I need the positive distributor for an 88.8 V drone hub, 24 a year. Two contactors, at 0 and 180 degrees round the hub, feed it through two leads each. It passes the current on to six fuse boxes, one every 60 degrees from 0. These ten leads end in M8 lugs, and each needs a terminal of its own. Two thin leads of 25 A, for the spray gear, may share the screws of the posts at 60 and 240 degrees.

It stands on six insulating posts with M6 sockets, at 147 mm radius, every 60 degrees from 0. The return conductor lies at the same height, between 78 and 104 mm radius, and cased units begin at 182 mm. Four aluminium pillars of 12 mm diameter rise past it at 124 mm radius, at 38, 158, 218 and 338 degrees.

Hover draws 1,400 A in all, shared evenly by the boxes. If one contactor drops out, the other carries that alone for a landing of 30 s. The hub is vented, so damp air and traces of spray get in, and people work in it with spanners.

A closed ring gives every fuse box two ways to the supply, which matters most when one contactor is out. Then the busier side carries about 620 A.

I cut it from 4 mm copper, 26 mm wide, between 134 and 160 mm radius. That leaves 30 mm to the return and 22 mm to the cased units, but only 4 mm to the pillars. In air that is enough for 88.8 V, and the ring's edge is insulated there. At an 8 mm stud hole 72 mm² remain, so 620 A is 8.6 A/mm². Without any cooling that warms the copper by about 11 K in 30 s.

The ring is laser-cut, and its ten stud holes are reamed for press-in M8 studs: four at 21 degrees to either side of the contactors, and six set 10 degrees past the posts, so that lugs and post screws don't meet. Tin keeps the contact lands sound in damp air. Epoxy powder insulates the rest of the ring against a dropped spanner. The studs, nuts, lugs and post screws are still bare and live, so each terminal and each post screw must get a rubber boot or cap before the packs go in.

The model, in build123d:

```python
"""Plus bus."""

from build123d import *

ARMS = range(6)
BAY_ANGLES = [60 * k for k in ARMS]
SIDES = (1, -1)
CLEAR = {3: 3.4, 4: 4.5, 5: 5.5, 6: 6.6, 8: 9}


def turned(points, angles):
    """The points, repeated at each angle about z."""
    return [tuple(Vector(*p).rotate(Axis.Z, a))[:2] for a in angles for p in points]


BUS_T = 4
PLUS_BUS = 147
BUS_W = 26
CONTACTOR_BAYS = (0, 3)
STUD = (8, 20)
MAIN_STUDS, FEED_STUDS = [BAY_ANGLES[k] + 21 * s for k in CONTACTOR_BAYS for s in SIDES], [a + 10 for a in BAY_ANGLES]
PLUS_STUDS = turned([(PLUS_BUS, 0)], MAIN_STUDS + FEED_STUDS)


def bores(plane, points, d, depth):
    """Round holes that go into the plane."""
    with Locations(*[plane * Pos(x, y) for x, y in points]):
        Cylinder(d / 2, depth, align=(Align.CENTER, Align.CENTER, Align.MAX), mode=Mode.SUBTRACT)


def top(z):
    return Plane.XY.offset(z)


radius = PLUS_BUS
studs = PLUS_STUDS

with BuildPart() as ring:
    with BuildSketch():
        Circle(radius + BUS_W / 2)
        Circle(radius - BUS_W / 2, mode=Mode.SUBTRACT)
    extrude(amount=BUS_T)
    bores(top(BUS_T), turned([(radius, 0)], BAY_ANGLES), CLEAR[6], BUS_T)
    bores(top(BUS_T), studs, STUD[0], BUS_T)

result = ring.part
```
